- Where ship's cables meet the leads of a servo motor: three boxes per motor, 600 a year.
- Datum: middle of the seat on the motor; y toward the cable entries, z outward.
- Motor: flat pad 71 wide, four M5 threads on a 48 square, foam gasket 70 square and 1.5 thick.
- At two of the three places leads come through a 20.5 hole at y = -17. An earth pillar, 8 across flats, stands on the motor at y = 25 and must touch its bare metal.
- Terminal strip: 63 long, two M2.5 screws 48 apart, at y = 8.
- Two cable glands M20 × 1.5, 24 across flats.
- Flat lid, 3 thick, with four M5 screws on an 84 square and a 1.5 foam gasket.
- Box, lid and screws together may stand 78 out from the pad.
- Vibration and oil mist, IP44; the wires inside must be screened against interference.

The box has to screen, seal and hold threads. At 600 a year it is sand-cast in A356, with 1.5° draft, and the threads and seats are machined.

It is 96 mm square at the rim, as the lid's screws need, and 53.5 mm high. Walls are 4.5 mm. The cable side is 8 mm, which gives the M20 threads about four turns. The glands stand 36 mm apart, so their hexagons clear each other. Each inner corner holds a boss for a lid screw.

Foam gaskets creep if screws bear on them. Collars 1 mm high therefore stand on rim and foot, round each screw. The 1.5 mm foam is squeezed by a third, and the screws clamp metal on metal.

A cast rail lifts the strip 15 mm above the box's underside, so its M2.5 holes get 7 mm of thread without piercing the 6.5 mm floor. The earth pillar goes through a 13 mm hole in the floor without touching the painted box.

The model, in CadQuery:

```python
"""Terminal box. z = 0 is its underside, 1 mm out from the seat on the motor: the collars on the foot reach down to z = -1."""

import math
import cadquery as cq

PITCH = {2.5: 0.45, 3: 0.5, 4: 0.7, 5: 0.8, 6: 1, 8: 1.25, 12: 1.75}  # ISO coarse threads
CLEARANCE = {3: 3.4, 4: 4.5, 5: 5.5, 6: 6.6, 8: 9, 12: 13.5}  # ISO 273 medium
DRILL_POINT = 140
BOX_W, BOX_H, BOX_R, BOX_FOOT_R, BOX_DRAFT = 96, 53.5, 6, 3, 1.5
LID_SCREWS = 84
GASKET_GAP = 1
LID_STOP_D = 9
FOOT_D = 10
BOX_WALL, GLAND_WALL, BOX_FLOOR, BOX_SEAT, LID_BOSS = 4.5, 8, 6.5, 5, 7
BOX_SCREWS = 48
BOX_SEAT_D = 12
BOX_FILLET = 2
LEAD_HOLE_D, LEAD_HOLE_Y = 20.5, -17
RAIL_W, RAIL_Y, RAIL_TOP = 12, 8, 15  # carries the terminal strip
EARTH_Y = 25
EARTH_HOLE_D = 13
GLAND_D = 20
GLAND_SPACING = 36
GLAND_Z = 34
GLAND_SEAT = 45.8
GLAND_SEAT_D = 28
STRIP_POLES = 8
STRIP_PITCH = 8
STRIP_SCREWS = 48
LID_Z = BOX_H + GASKET_GAP


def corners_of(w, h):
    return [(-w / 2, -h / 2), (w / 2, -h / 2), (w / 2, h / 2), (-w / 2, h / 2)]


LID_HOLES = corners_of(LID_SCREWS, LID_SCREWS)
BOX_HOLES = corners_of(BOX_SCREWS, BOX_SCREWS)
STRIP_HOLES = [(side * STRIP_SCREWS / 2, RAIL_Y) for side in (-1, 1)]
GLAND_XS = (-GLAND_SPACING / 2, GLAND_SPACING / 2)


def tap_drill(d):
    return round((d - PITCH[d]) * 10 + 0.01) / 10


def drill_depth(d, thread):
    """Depth of the full drilled diameter under a blind thread."""
    return thread + 2.5 * PITCH[d]


def point_length(d):
    return d / 2 / math.tan(math.radians(DRILL_POINT / 2))


def tapped_holes(d, thread, z, points):
    """Cutters for blind tapped holes, from z down."""
    drill, depth = tap_drill(d), drill_depth(d, thread)
    hole = (
        cq.Workplane("XZ")
        .polyline([
            (0, 0),
            (d / 2, 0),
            (d / 2, -thread),
            (drill / 2, -thread),
            (drill / 2, -depth),
            (0, -depth - point_length(drill)),
        ])
        .close()
        .revolve(360, (0, 0, 0), (0, 1, 0))
        .val()
    )
    return cq.Workplane(origin=(0, 0, z)).pushPoints(points).eachpoint(lambda loc: hole.moved(loc), True)


def box_mouth(z, inset=0):
    """Outline of the opening of a box, drawn in by the draft: it leaves a boss in each corner."""
    side = BOX_W / 2 - BOX_WALL - inset
    glands = BOX_W / 2 - GLAND_WALL - inset
    boss = LID_SCREWS / 2 - LID_BOSS - inset
    points = [
        (-boss, -side), (boss, -side), (boss, -boss),
        (side, -boss), (side, boss), (boss, boss),
        (boss, glands), (-boss, glands), (-boss, boss),
        (-side, boss), (-side, -boss), (-boss, -boss),
    ]
    mouth = cq.Face.makeFromWires(cq.Wire.makePolygon([cq.Vector(x, y, 0) for x, y in points], close=True))
    mouth = mouth.fillet2D(1.2 + inset, [v for v in mouth.Vertices() if abs(abs(v.X) - abs(v.Y)) < 0.01])
    mouth = mouth.fillet2D(3.5 - inset, [v for v in mouth.Vertices() if abs(abs(v.X) - abs(v.Y)) > 3])
    return mouth.outerWire().moved(cq.Location(cq.Vector(0, 0, z)))


def box_block():
    """A box's outside."""
    return (
        cq.Workplane(origin=(0, 0, BOX_H))
        .sketch()
        .rect(BOX_W, BOX_W)
        .vertices()
        .fillet(BOX_R)
        .finalize()
        .extrude(-BOX_H, taper=BOX_DRAFT)
        .edges("<Z")
        .fillet(BOX_FOOT_R)
    )


def box_room():
    """What the core leaves: the hollow, less a rail for the terminal strip."""
    inset = (BOX_H - BOX_FLOOR) * math.tan(math.radians(BOX_DRAFT))
    hollow = cq.Solid.makeLoft([box_mouth(BOX_FLOOR, inset), box_mouth(BOX_H)], True)
    rail = (
        cq.Workplane(origin=(0, RAIL_Y, RAIL_TOP))
        .slot2D(STRIP_POLES * STRIP_PITCH, RAIL_W)
        .extrude(BOX_FLOOR - RAIL_TOP, taper=-2 * BOX_DRAFT)
    )
    return cq.Workplane(obj=hollow).cut(rail).edges("<Z").fillet(BOX_FILLET)


LID_THREAD, STRIP_THREAD = 11, 7

box = box_block().cut(box_room())
box = (
    box.copyWorkplane(cq.Workplane(origin=(0, 0, BOX_H)))
    .pushPoints(LID_HOLES)
    .circle(LID_STOP_D / 2)
    .extrude(GASKET_GAP)
)
box = (
    box.copyWorkplane(cq.Workplane("XY"))
    .pushPoints(BOX_HOLES)
    .circle(FOOT_D / 2)
    .extrude(-GASKET_GAP)
)
box = box.cut(tapped_holes(5, LID_THREAD, LID_Z, LID_HOLES))
box = (
    box.copyWorkplane(cq.Workplane(origin=(0, 0, BOX_FLOOR)))
    .pushPoints(BOX_HOLES)
    .cboreHole(CLEARANCE[5], BOX_SEAT_D, BOX_FLOOR - BOX_SEAT)
    .pushPoints([(0, LEAD_HOLE_Y)])
    .hole(LEAD_HOLE_D)
    .pushPoints([(0, EARTH_Y)])
    .hole(EARTH_HOLE_D)
)
box = box.cut(tapped_holes(2.5, STRIP_THREAD, RAIL_TOP, STRIP_HOLES))

gland_plane = cq.Plane(origin=(0, GLAND_SEAT, GLAND_Z), xDir=(1, 0, 0), normal=(0, 1, 0))
box = (
    box.copyWorkplane(cq.Workplane(gland_plane))
    .pushPoints([(x, 0) for x in GLAND_XS])
    .circle(GLAND_SEAT_D / 2)
    .cutBlind(BOX_W / 2 - GLAND_SEAT)
    .pushPoints([(x, 0) for x in GLAND_XS])
    .hole(GLAND_D, GLAND_WALL + 2)
)

result = box
```
